At four per sensor we need 400,000 of these a year: the male contact of an M12 A-coded plug, 1 mm in diameter. It is moulded into a plastic floor 1.8 mm thick.

In front of the floor it stands in a socket 9 mm deep and should end 2 to 3 mm below the socket's rim. Behind the floor a bore 6.6 mm across runs back 9 mm into the sensor's barrel, and the tip of the circuit board reaches in between the four tails. An AWG28 stranded wire, about 0.4 mm across the bare copper, is soldered on by hand before the floor is pushed into place, and runs out through this bore. Each plugging and unplugging pushes and pulls it along its axis, and it has to keep a low contact resistance for years in damp air.

Cold heading forms this shape from wire with almost no waste, which matters at this number, and C260 brass is ductile enough for it. Gold over nickel keeps the contact resistance low in damp air.

The pin is 10.5 mm long. The contact end stands 6.5 mm out of the floor, so it stops 2.5 mm below the socket's rim, and a 0.4 mm nose radius guides the mating contact on.

A collar 1.6 mm across and 0.5 mm long takes the push and pull. It lies in the middle of the floor, with 0.65 mm of plastic on either side. Being small, it can be upset from 1 mm wire.

The tail stands 2.2 mm behind the floor. Its end has a solder cup 0.6 mm across and 1.2 mm deep, which holds the wire while it is soldered and leaves a 0.2 mm wall.

The model, in OpenSCAD:

```openscad
// Contact pin, from the solder cup's end at z = 0 up to the nose; the plastic floor lies from z = 2.2 to 4.
// Solder cup, a collar that lies buried in the floor, and round-nosed contact.

$fn = 96;

INSERT_FLOOR = 1.8;
PIN_D = 1;
PIN_L = 6.5;
PIN_TAIL = 4;
PIN_NOSE = 0.4;
COLLAR_D = 1.6;
COLLAR_L = 0.5;
SOLDER_CUP_D = 0.6;
SOLDER_CUP_L = 1.2;
COLLAR_AT = PIN_TAIL - (INSERT_FLOOR + COLLAR_L) / 2;
eps = 0.01;

module round_nosed_pin(d, l, nose) {
    rotate_extrude()
        polygon(concat(
            [[0, 0], [d / 2, 0]],
            [for (a = [0 : 5 : 90])
                [d / 2 - nose + nose * cos(a), l - nose + nose * sin(a)]],
            [[0, l]]
        ));
}

difference() {
    union() {
        round_nosed_pin(PIN_D, PIN_TAIL + PIN_L, PIN_NOSE);
        translate([0, 0, COLLAR_AT])
            cylinder(d = COLLAR_D, h = COLLAR_L);
    }
    translate([0, 0, -eps])
        cylinder(d = SOLDER_CUP_D, h = SOLDER_CUP_L + eps);
}
```
